Encloses a plug-in relay, lets its inside be seen and guides its test lever. Datum: the rim's centre; x forward, z up.

- Socket: 28 x 21.5 mm for the rim.
- Base: 25.6 x 18.6 x 4.2 mm, underside at z 0.4. Rebates 0.6 mm deep and 4.4 mm long are cut in it at the middle of the front and both sides.
- The relay is unplugged by this part, with up to 40 N.
- Inside: moving parts reach z 32.4. Between y -6 and 2, those above z 26 stay behind x 8.7, apart from the lever and its stub. A rivet head, 3.9 mm across, reaches x -12.35 at z 17.3. An LED shines up at x -7.6, y 6.7.
- Lever: 1.6 mm thick, on trunnions 1.7 mm in diameter and 2.65 mm across, at x 10.8, y -2.7, z 34.5. It slides down 1.3 mm or lifts 105 degrees, where it needs a stop. Below it slides a stub of the same width.
- Label plate: 25 x 18.4 x 1 mm on top, with 1.6 mm pegs at x -1.5, y ±7.4.
- 500,000 a year.

It has to be clear, tough enough to snap and slow to burn: PC V0, moulded with 1 mm walls and 0.5 degrees of draft. The rim measures 27.7 x 20.7 mm.

Three barbs, 4 mm long and 0.29 mm high, snap into the base's rebates. Their shoulders are square, and the two that face each other narrow the 18.7 mm opening by 0.58 mm, or 3.1%. Stiff PC can be stripped off a core up to about 2%, and only over sloped or rounded shoulders, so the mould needs lifters, which rise with the part. The side walls leave them a clear way up to the roof. Over the front barb hangs the lever's well, and the core of its slot leaves a lifter only 0.5 mm, so that barb, still in the model, must go. The two at the sides overlap the base by 0.24 mm, which makes 21 MPa at 40 N; whether the walls spread has to be tested.

The lever gets a well with a 1.8 mm slot. Two grooves in its walls are open below and end blind at the pivot. The trunnions enter from beneath, can slide down and can't rise out, and the stub uses the same grooves. A coaming round the slot stops the lifted handle.

Above the skirt the rear wall is stepped in by 0.3 mm, except for a 6.4 mm channel that clears the rivet head. The roof has a seat for the plate, two peg holes and a 2.8 mm square lens over the LED.

The model, in CadQuery:

```python
"""Cover."""

from math import cos, radians, sin, tan
import cadquery as cq

DRAFT = 0.5
PLAY = 0.1  # of mouldings that move in each other
BLADE_L = 6.4
BASE_T = 4.2
REBATE = 0.6
DECK = BLADE_L + BASE_T
LENGTH, WIDTH, HEIGHT, RIM_Z = 27.7, 20.7, 36.7, 6
WALL, STEP, SKIRT_H, ROOF_H, PLATE_T, PLATE_L, PLATE_W = 1, 0.3, 5.3, 33.7, 1, 25, 18.4
PANEL_L, CHANNEL_W, CHANNEL_H, CATCH, CATCH_L, COAMING_H, COAMING_X = 21.4, 6.4, 21.1, 0.29, 4, 36.1, 13.25
LENS_AT, LENS_W = (-7.6, 6.7), 2.8
PLATE_PEGS = [(-1.5, -7.4), (-1.5, 7.4)]
PLATE_PEG_D = 1.6
PIVOT_X = 10.8
PIVOT_Y = -2.7
PIVOT_Z = 40.5
LEVER_T = 1.6
HANDLE_TOP = RIM_Z + HEIGHT - PIVOT_Z
LIFT = 105
TRUNNION_D = 1.7
TRUNNION_L = 2.65
WELL_Z, GUIDE_Z = 34.5, 32
SLOT_W = LEVER_T + 2 * PLAY
SLOT_X, SLOT_NEAR = PIVOT_X - SLOT_W / 2, PIVOT_Y - 1.8  # room for the lever's lower end, which swings past the pivot as the handle lifts
SLOT_FAR = PIVOT_Y + (HANDLE_TOP - (RIM_Z + COAMING_H - PIVOT_Z) * cos(radians(LIFT))) / sin(radians(LIFT))  # stops the lifted handle


def rounded(length, width, radius):
    """A rectangle with rounded corners."""
    return cq.Sketch().rect(length, width).vertices().fillet(radius)


CATCH_PLACES = [(0, WIDTH / 2 - WALL, 90), (0, WALL - WIDTH / 2, -90), (LENGTH / 2 - WALL, 0, 0)]  # x, y, angle


def inset(height):
    """How far the cover's walls have drawn in at that height."""
    return height * tan(radians(DRAFT))


def cover_form(wall):
    """The cover's outer form, or with its wall the room inside."""
    top = ROOF_H - wall if wall else ROOF_H + PLATE_T - 0.1
    form = cq.Workplane("XY")
    for length, width, x, height, outside, inside in (
            (LENGTH, WIDTH, 0, DECK - RIM_Z if wall else SKIRT_H, 1.2, 0.4),  # skirt
            (LENGTH - 2 * STEP, WIDTH - 2 * STEP, 0, top, 1.2, 0.85),  # body
            (PANEL_L, WIDTH, 0, top, 0.7, 0.85),  # side panels
            (LENGTH / 2, CHANNEL_W, -LENGTH / 4, CHANNEL_H - wall, 0.4, 0.4)):  # channel for the core's rivet
        block = (
            cq.Workplane("XY", origin=(x, 0, 0))
            .placeSketch(rounded(length - 2 * wall, width - 2 * wall, inside if wall else outside))
            .extrude(height, taper=DRAFT)
        )
        if height == top:
            block = block.faces(">Z").edges().fillet(wall / 2 if wall else 0.35)
        form = form.union(block)
    return form


def guide_slot(length, width, y, top):
    """A slot at the pivot's x, from the top down to the guide's end, where the draft has widened it."""
    foot = GUIDE_Z - RIM_Z
    spread = 2 * inset(top - foot)
    return (
        cq.Workplane("XY", origin=(PIVOT_X, y, foot))
        .rect(length + spread, width + spread)
        .extrude(top - foot, taper=DRAFT)
    )


ceiling, front_x, pivot = ROOF_H - WALL, SLOT_X + SLOT_W, PIVOT_Z - RIM_Z
near, catch = inset(ROOF_H + PLATE_T) + STEP + 0.45 - WIDTH / 2, BLADE_L + REBATE - RIM_Z - 0.15
roof = cq.Workplane("XY", origin=(0, 0, ROOF_H))

cover = cover_form(0).cut(cover_form(WALL))

# seat of the top plate, open at the lever's handle
cover = cover.cut(roof.placeSketch(rounded(PLATE_L + 0.3, PLATE_W + 0.3, 0.5)).extrude(PLATE_T))
cover = cover.cut(roof.center(PIVOT_X, -PLATE_W / 2).rect(SLOT_W, 3).extrude(PLATE_T))

# lens over the lamp
cover = cover.union(
    cq.Workplane("XY", origin=(*LENS_AT, ROOF_H))
    .placeSketch(rounded(LENS_W, LENS_W, 0.2))
    .extrude(PLATE_T + 0.2)
)

# coaming round the lever
coaming = (
    cq.Workplane("XY", origin=(0, 0, ROOF_H))
    .polyline([(SLOT_X - WALL, near - 0.1), (SLOT_X, near - 0.1), (SLOT_X, SLOT_FAR), (front_x, SLOT_FAR),
               (front_x, near + 0.2), (COAMING_X, near + 0.2), (COAMING_X, SLOT_FAR + WALL),
               (SLOT_X - WALL, SLOT_FAR + WALL)])
    .close()
    .extrude(COAMING_H - ROOF_H)
)
coaming = coaming.edges("|Z").edges(">X").edges("<Y").fillet(0.4)
coaming = coaming.edges("|Z").edges(">X").edges(">Y").fillet(0.3)
coaming = coaming.edges("|Z").edges(">Y").edges("<X").fillet(0.8)
cover = cover.union(coaming)

for near_y, bottom in ((SLOT_NEAR - WALL, WELL_Z), (PIVOT_Y + 0.5, GUIDE_Z)):  # the well; its far half guides the stub further down
    cover = cover.union(
        cq.Workplane("XY", origin=(SLOT_X - WALL, near_y, ceiling))
        .rect(SLOT_W + 2 * WALL, SLOT_FAR + WALL - near_y, centered=False)
        .extrude(bottom - RIM_Z - ceiling, taper=DRAFT)
    )
cover = cover.cut(guide_slot(SLOT_W, SLOT_FAR - SLOT_NEAR, (SLOT_NEAR + SLOT_FAR) / 2, ROOF_H))

# grooves for the stub; their round ends bear the lever's trunnions
cover = cover.cut(guide_slot(TRUNNION_L + 1.5 * PLAY, TRUNNION_D + PLAY, PIVOT_Y, pivot))
cover = cover.cut(
    cq.Workplane("YZ", origin=(PIVOT_X, PIVOT_Y, pivot))
    .circle((TRUNNION_D + PLAY) / 2)
    .extrude((TRUNNION_L + 1.5 * PLAY) / 2, both=True)
)

cover = cover.cut(
    cq.Workplane("XY", origin=(0, 0, ROOF_H))
    .pushPoints(PLATE_PEGS)
    .circle(PLATE_PEG_D / 2 + 0.075)
    .extrude(-WALL)
)

# barbs that snap under the base
barb = (
    cq.Workplane("XZ")
    .polyline([(0.1, 0), (0.1, catch), (-CATCH, catch), (-CATCH, catch - 0.1), (0, 0)])
    .close()
    .extrude(CATCH_L / 2, both=True)
)
for x, y, angle in CATCH_PLACES:
    cover = cover.union(barb.rotate((0, 0, 0), (0, 0, 1), angle).translate((x, y, 0)))

result = cover
```
